A cylinder rod has to push and pull a sliding gripper jaw whose guide may lie a tenth or two off the rod's line, and this link, needed 400 times a year, joins the two without forcing either. Measured forward from the end of the 10 mm rod, which has an M5 thread 8.3 mm deep, the jaw's fork begins at 2.6 mm and is 3.5 mm thick, with a 4 mm slot open to one side; directly ahead of the fork is a pocket 3.3 mm long that reaches 4.4 mm from the axis. The link carries up to 223 N in pull and, when the jaw is opened by hand against the cylinder's spring, about 110 N in push, must pass through a 15 mm bore, and has to be held by a spanner while the rod is tightened onto it with 2 N m.

A round button on a thin neck drops sideways into the fork and can float there, so the whole link is turned from 42CrMo4 bar and only the spanner flats are milled.

The neck is 3.6 mm thick in the 4 mm slot, free by 0.2 mm each way. At 223 N it carries 223 / 10.2 = 22 MPa in plain tension. If the button bears on one edge only, 3.2 mm off the axis, bending adds 223 × 3.2 / 4.58 = 156 MPa. The sum, 178 MPa, is still under half the yield of even soft-annealed 42CrMo4, about 400 MPa. It is 3.7 mm long for the 3.5 mm fork, giving 0.2 mm of end play. The button, 6.4 mm across and 2.5 mm long, overlaps the slot by 1.2 mm a side and fits the pocket.

Pushing is done by a collar 13 mm across and 2.6 mm thick, which bears on the fork's rear and clears the 15 mm bore. Two flats 11 mm apart hold it for tightening. The M5 stud is 6.5 mm long, with a relief next to the collar so that the collar seats squarely on the rod.

CAD program (OpenSCAD, mm):

```openscad
// Coupling.

$fn = 96;

eps = 0.01;

EDGE = 0.3;                 // edge breaks and lead-ins
RIM_EDGE = 0.5;
STUD_THREAD = 5;
STUD_L = 6.5;
COLLAR_D = 13;
COLLAR_L = 2.6;
COLLAR_R = 0.8;
COLLAR_FLATS = 11;          // held by these while the rod is screwed on
NECK_D = 3.6;
NECK_L = 3.7;
BUTTON_D = 6.4;
BUTTON_L = 2.5;
STUD_RELIEF_D = 3.8;
STUD_RELIEF_W = 1.3;

stud = STUD_THREAD / 2;
collar = COLLAR_D / 2;
button = BUTTON_D / 2;
neck_end = COLLAR_L + NECK_L;

module section() {
    polygon(concat(
        [
            [0, -STUD_L],
            [stud - RIM_EDGE, -STUD_L],
            [stud, RIM_EDGE - STUD_L],
            [stud, -STUD_RELIEF_W],
            [STUD_RELIEF_D / 2, -STUD_RELIEF_W],
            [STUD_RELIEF_D / 2, 0],
            [collar, 0]
        ],
        // rounded upper rim of the collar
        [for (i = [0 : 24]) let (a = 90 * i / 24)
            [collar - COLLAR_R + COLLAR_R * cos(a),
             COLLAR_L - COLLAR_R + COLLAR_R * sin(a)]],
        [
            [NECK_D / 2, COLLAR_L],
            [NECK_D / 2, neck_end],
            [button, neck_end],
            [button, neck_end + BUTTON_L - EDGE],
            [button - EDGE, neck_end + BUTTON_L],
            [0, neck_end + BUTTON_L]
        ]
    ));
}

module coupling() {
    difference() {
        rotate_extrude() section();
        for (side = [-1, 1])
            translate([side * (COLLAR_FLATS + COLLAR_D) / 2, 0, COLLAR_L / 2])
                cube([COLLAR_D, COLLAR_D + 2 * eps, COLLAR_L + 2 * eps], center = true);
    }
}

coupling();
```
